Behind each group of air slots in a kiosk's side wall is a small box that catches rain and holds a filter. This piece closes one end of the box.

Datum: the wall's inner face (depth 0) and the filter's mid-height.

- The box's cover is bent from 1.5 mm galvanised steel. Its inner faces run, as height/depth, through −76.5/0, −67.5/52, 67.5/52 and 67.5/0.
- The end is joined permanently to cover and wall, and rain inside must not leak past it.
- A foam mat, 132 mm high and 20 mm thick, lies against the cover's back, from depth 32 to 52. It is pulled out endways by hand, without tools, and must not wander in use. Where it passes the end it is notched to 124 mm high.
- Airflow and splashes, 0 to 50 °C.
- Six in each kiosk: 900 a year.

The end has to be a weld closure and a gate for the mat. A flat plate of 1.5 mm galvanised DX51D does both, and one laser-cut outline serves every place because it can be turned over.

The outline follows the cover's section 5.5 mm outside its inner faces. The cover's own sheet takes 1.5 mm, so a 4 mm land is left for the weld. The edge at depth 0 is straight and is welded to the wall.

The mat's opening is 124 × 19 mm, against the cover's back. Its height fits the notches, so the plate's edges sit in them and hold the mat endways. Its depth is 1 mm less than the foam, which is squeezed and closes the opening. A firm pull folds the foam's edges through. Between the opening and the wall 33 mm of plate remains, to keep in the rain that enters by the slots.

The model, in CadQuery:

```python
"""Vent end."""

import cadquery as cq

T = 1.5
LEDGE = 4  # land outside the cover's sheet
COVER = (170, 135, 52)
COVER_FALL = 9
FILTER, FILTER_T, FILTER_SQUEEZE, FILTER_NOTCH = (200, 132), 20, 1, 4
COVER_LOW = -COVER[1] / 2 - COVER_FALL
COVER_ROOM = [(COVER_LOW, 0), (-COVER[1] / 2, COVER[2]), (COVER[1] / 2, COVER[2]), (COVER[1] / 2, 0)]

below = cq.Workplane("XY").box(2 * COVER[0], COVER[2], T, centered=(True, False, False)).translate((0, -COVER[2], 0))

plate = (
    cq.Workplane("XY")
    .polyline(COVER_ROOM[::-1])
    .close()
    .offset2D(T + LEDGE, "intersection")  # a land for the welds
    .extrude(T)
    .cut(below)
)

# the mat slides through here, endways
slot_height = FILTER_T - FILTER_SQUEEZE
plate = plate.cut(
    cq.Workplane("XY")
    .center(0, COVER[2] - slot_height / 2)
    .rect(FILTER[1] - 2 * FILTER_NOTCH, slot_height)
    .extrude(T)
)

result = plate
```
